- Use: inside a robot's cable bay, it holds the motor cables where their bared screens are clamped to earth, and a bundle of signal cables apart from them.
- Datum: midway between two M8 bolts, 60 mm apart, in the plate that closes the bay.
- Room on that plate, across the bolts' line: 20 mm toward a circuit box and 25 mm toward the power sockets. The bay is 280 mm deep.
- Power side: a metal clamp 104 mm long and 30 high, with two M8 screws 84 mm apart, its middle 175 mm from the plate.
- Signal side: a cable clip with one M8 stud, 10 mm long.
- It must conduct to the plate and bear a 200 N pull on the cables.
- 600 a year.

An angle with one bend does the job. It is cut by laser from 5 mm S235, bent, and drilled. Steel carries the screens' current to the plate, if the paint is left off where clamp, post and plate touch.

The foot reaches 18 mm to one side of the bolts and 20 mm to the other, which fits between box and sockets. The upright is 215 mm high and 110 wide, a little more than the clamp.

A pull of 200 N at 175 mm gives 35 N m. At the foot's bolt line, where two 9 mm holes weaken it, that is 35,000 / 383 = 91 MPa.

The clamp's two M8 threads are cut straight through the 5 mm sheet, 175 mm up. The clip's thread lies 25 mm higher on the middle line, so the end of its stud passes above the clamp. Power and signal cables thus stay on opposite sides of the steel.

The part in build123d (millimetres):

```python
"""Screen post."""

import math
from collections import namedtuple
from build123d import *

STOCK = 4  # left on cast faces that are machined
LEAD = 1  # lead-in chamfer
POINTED = 25  # larger drills leave a flat floor
PITCH = {3: 0.5, 4: 0.7, 5: 0.8, 6: 1, 8: 1.25, 10: 1.5, 12: 1.75, 14: 1.5, 16: 2, 18: 1.5, 22: 1.5, 36: 2, 95: 2}
CLEAR = {3: 3.4, 4: 4.5, 6: 6.6, 8: 9, 10: 11, 12: 13.5, 16: 17.5}
TAP_DRILL = {3: 2.5, 4: 3.3, 5: 4.2, 6: 5, 8: 6.8, 10: 8.5, 12: 10.2, 14: 12.5, 16: 14, 18: 16.5, 22: 20.5, 36: 34}
GROOVE_WIDE = 4
GROOVE_DEEP = 2.4
WAYS = {"+X": (1, 0, 0), "-X": (-1, 0, 0), "+Y": (0, 1, 0), "-Y": (0, -1, 0), "+Z": (0, 0, 1), "-Z": (0, 0, -1)}
Land = namedtuple("Land", "at inner outer stock", defaults=[STOCK])  # a machined ring face
Pad = namedtuple("Pad", "at length width stock", defaults=[STOCK])  # a machined flat
Bore = namedtuple("Bore", "at radius depth cored lead", defaults=[0, LEAD])  # from its mouth inward; cored: the radius before
Groove = namedtuple("Groove", "at radius")  # in a face, for an O-ring
Recess = namedtuple("Recess", "at radius depth")  # in a bore's wall, from its near flank inward
Holes = namedtuple("Holes", "at spots d depth kind", defaults=["drill"])  # drill, jig (118 degree point), spot (flat floor), ream, tap, tap through


def on(way, x=0, y=0, z=0):
    """The plane at a point that looks along an axis, or at an angle from +x toward +z."""
    if way in WAYS:
        return Plane((x, y, z), (0, 1, 0) if "X" in way else (1, 0, 0), WAYS[way])
    return Plane((x, y, z), (0, 1, 0), (math.cos(math.radians(way)), 0, math.sin(math.radians(way))))


def polar(radius, angle, x=0, y=0):
    return x + radius * math.cos(math.radians(angle)), y + radius * math.sin(math.radians(angle))


def four(x, y):
    return [(x, y), (-x, y), (-x, -y), (x, -y)]


def side(y):
    """The plane across y, drawn in x and z."""
    return Plane.XZ.offset(-y)


def outline(corners, at=Plane.XY):
    """A sketch through corners (u, v) or (u, v, radius)."""
    points, bends = [Vector(*c[:2]) for c in corners], []
    for k, here in enumerate(points):
        back, ahead = points[k - 1] - here, points[(k + 1) % len(points)] - here
        if len(corners[k]) < 3 or not corners[k][2]:
            bends.append([here])
            continue
        half = math.radians(back.get_angle(ahead)) / 2
        run = min(corners[k][2] / math.tan(half), 0.48 * back.length, 0.48 * ahead.length)
        back, ahead = back.normalized(), ahead.normalized()
        bends.append([here + back * run, here + (back + ahead).normalized() * run * math.tan(half) * (1 / math.sin(half) - 1), here + ahead * run])
    edges = []
    for bend, following in zip(bends, bends[1:] + bends[:1]):
        edges += [Edge.make_three_point_arc(*bend)] if len(bend) == 3 else []
        edges.append(Edge.make_line(bend[-1], following[0]))
    return at * Face(Wire(edges))


def oblong(length, width, radius=0, x=0, y=0):
    return [(x + u, y + v, radius) for u, v in four(length / 2, width / 2)]


def slab(corners, at, depth, mode=Mode.ADD):
    extrude(outline(corners, at), depth, dir=at.z_dir, mode=mode)


def drilled(holes):
    """Diameter and depth of the drill that goes first."""
    if "tap" in holes.kind:
        return TAP_DRILL[holes.d], holes.depth + (3 * PITCH[holes.d] if holes.kind == "tap" else 1)
    return (holes.d - 0.3, holes.depth + 2) if holes.kind == "ream" else (holes.d, holes.depth + (holes.kind == "drill"))


def cutters(cut):
    """The solids that one machined feature takes away."""
    if isinstance(cut, Pad):
        return [Solid.extrude(outline(oblong(cut.length, cut.width), cut.at), cut.at.z_dir * (cut.stock + 1))]
    if isinstance(cut, Land):
        profile = [(cut.inner, 0), (cut.outer, 0), (cut.outer, cut.stock + 1), (cut.inner, cut.stock + 1)]
    elif isinstance(cut, Groove):
        profile = oblong(GROOVE_WIDE, 2 * GROOVE_DEEP, x=cut.radius)
    elif isinstance(cut, Recess):
        profile = [(0, -cut.depth), (cut.radius, -cut.depth), (cut.radius, 0), (0, 0)]
    elif isinstance(cut, Bore):
        mouth = [(cut.radius, -cut.lead), (cut.radius + cut.lead, 0)] if cut.lead else []
        profile = [(0, -cut.depth), (cut.radius, -cut.depth), *mouth, (cut.radius + cut.lead, 1), (0, 1)]
    elif cut.kind == "spot":
        profile = [(0, -cut.depth), (cut.d / 2, -cut.depth), (cut.d / 2, 2), (0, 2)]
    else:
        d, deep = drilled(cut)
        wall = [(d / 2, -cut.depth), (cut.d / 2, -cut.depth)] if d != cut.d else []
        profile = [(0, -deep - d / 2 * math.tan(math.radians(31 if cut.kind == "jig" else 20 * (d <= POINTED)))), (d / 2, -deep), *wall, (cut.d / 2, 2), (0, 2)]
    tool = Solid.revolve(outline(profile, Plane.XZ), 360, Axis.Z)
    return [tool.moved(cut.at.location * Pos(*spot)) for spot in getattr(cut, "spots", [(0, 0)])]


def machine(cuts):
    """Cuts the features in their order; those that lie apart are cut together."""
    tools = []
    for cut in cuts.values():
        for tool in cutters(cut):
            box = tool.bounding_box(optimal=False)
            tools.append((tool, box, max((rank + 1 for _, other, rank in tools if box.overlaps(other)), default=0)))
    for k in sorted({rank for *_, rank in tools}):
        add([tool for tool, _, rank in tools if rank == k], mode=Mode.SUBTRACT, clean=False)


POST_SCREWS = [(0, -30), (0, 30)]
CLAMP_SCREWS = [(-42, 0), (42, 0)]
POST_THICK, POST_WIDE, POST_TOE, POST_BEND = 5, 110, 18, 6
Post = namedtuple("Post", "back high clamp slant")  # from the foot's screws to the upright; its height; the clamp's height and slant
SCREEN_POST = Post(-20, 215, 175, 0)
CLIP_THREAD = Holes(on("+X", SCREEN_POST.back + POST_THICK, 0, 200), [(0, 0)], 8, POST_THICK, "tap through")


def post_cuts(post):
    return {"foot screws": Holes(on("+Z", z=POST_THICK), POST_SCREWS, CLEAR[8], POST_THICK),
            "clamp screws": Holes(Plane((post.back, 0, post.clamp), (0, *polar(1, post.slant)), (-1, 0, 0)), CLAMP_SCREWS, 8, POST_THICK, "tap through"), **({"clip thread": CLIP_THREAD} if post is SCREEN_POST else {})}


post = SCREEN_POST

inner = post.back + POST_THICK
with BuildPart() as part:
    slab([(POST_TOE, 0), (POST_TOE, POST_THICK), (inner, POST_THICK, POST_BEND), (inner, post.high), (post.back, post.high), (post.back, 0, POST_BEND + POST_THICK)], side(POST_WIDE / 2), POST_WIDE)
    machine(post_cuts(post))

result = part.part
```
